At the inner end of each air cylinder, a rack passes through the wall into a vented gear room. This part guides the rack there and keeps the air in. Two go in every drive, so 600 a year.

From the shoulder it rests on, the housing offers a 22 bore up to 10, then an M24 x 1 thread from 11.5 to 17. At 17 lies the cylinder's floor, where the piston stops; nothing may stand above it.

The steel rack is 15.9 in diameter and slides 23.6. Its teeth come up to 6.3 from the shoulder, and no seal may touch them. Gear forces press it sideways with about 300 N. Air reaches 0.6 MPa on the cylinder's side. The place is greased, at 5 to 60 °C. Seals must be renewable, reached down a 40 mm cylinder.

A steel rod sliding under side load wants bronze, here CuSn12 turned from bar, with a 16 mm bore. Air pushes the part onto its shoulder, so the M24 x 1 thread only has to keep it there.

The rod's O-ring groove starts at 7.9, beyond the reach of the teeth; the 2.4 cord is squeezed to 2.05. A second ring, 19 x 1.5, seals the outside near the shoulder. On its floor of 19.6 it measures 22.6, so it passes the housing's thread untouched.

The length is 16.5, which stays 0.5 below the cylinder's floor. Two slots across the end, 3.2 wide and 1.5 deep, take a tube spanner that fits down the cylinder. Both bore and outside have a lead-in.

The part in CadQuery (millimetres):

```python
"""Partition. Guides the rack and shuts a cylinder off from the pinion's room; it unscrews over the rack's smooth end for new rings."""

import cadquery as cq

EDGE = 0.5  # edge chamfer
LEAD, LEAD_L = 0.4, 1  # lead-in of bore and outside, a side and along
PLAY = 0.05
ROD_RING = 15.8, 2.4, 20, 3.15  # P16
PARTITION_RING = 19, 1.5, 19.6, 2
BORE = 40
RACK_D = 16
PARTITION_D = 22
PARTITION_L = 16.5
PARTITION_SEAL = 4
ROD_SEAL = 9.5
PARTITION_THREAD, PARTITION_THREAD_FROM, SPANNER_W, SPANNER_DEEP = 24, 11.5, 3.2, 1.5  # M24 x 1, slotted for a tube spanner


def ring_groove(section, ring, face_d, at):
    """Cuts an O-ring's groove in a half section, from the face of that diameter."""
    _, _, floor_d, width = ring
    return section.push([(face_d / 2, at)]).rect(abs(face_d - floor_d), width, mode="s").reset()


r, crest = (PARTITION_D - PLAY) / 2, PARTITION_THREAD / 2
section = cq.Sketch().polygon([
    (RACK_D / 2 + LEAD, 0), (r - LEAD, 0), (r, LEAD_L), (r, PARTITION_THREAD_FROM - EDGE), (crest, PARTITION_THREAD_FROM + EDGE),
    (crest, PARTITION_L), (RACK_D / 2, PARTITION_L), (RACK_D / 2, LEAD_L), (RACK_D / 2 + LEAD, 0),
])
section = ring_groove(section, PARTITION_RING, PARTITION_D, PARTITION_SEAL)
section = ring_groove(section, ROD_RING, RACK_D, ROD_SEAL)

slot = (
    cq.Workplane("XY", origin=(0, 0, PARTITION_L - SPANNER_DEEP))
    .box(BORE, SPANNER_W, SPANNER_DEEP, centered=(True, True, False))
)
partition = (
    cq.Workplane("XZ")
    .placeSketch(section)
    .revolve(360, (0, 0, 0), (0, 1, 0))
    .cut(slot)
)

result = partition
```
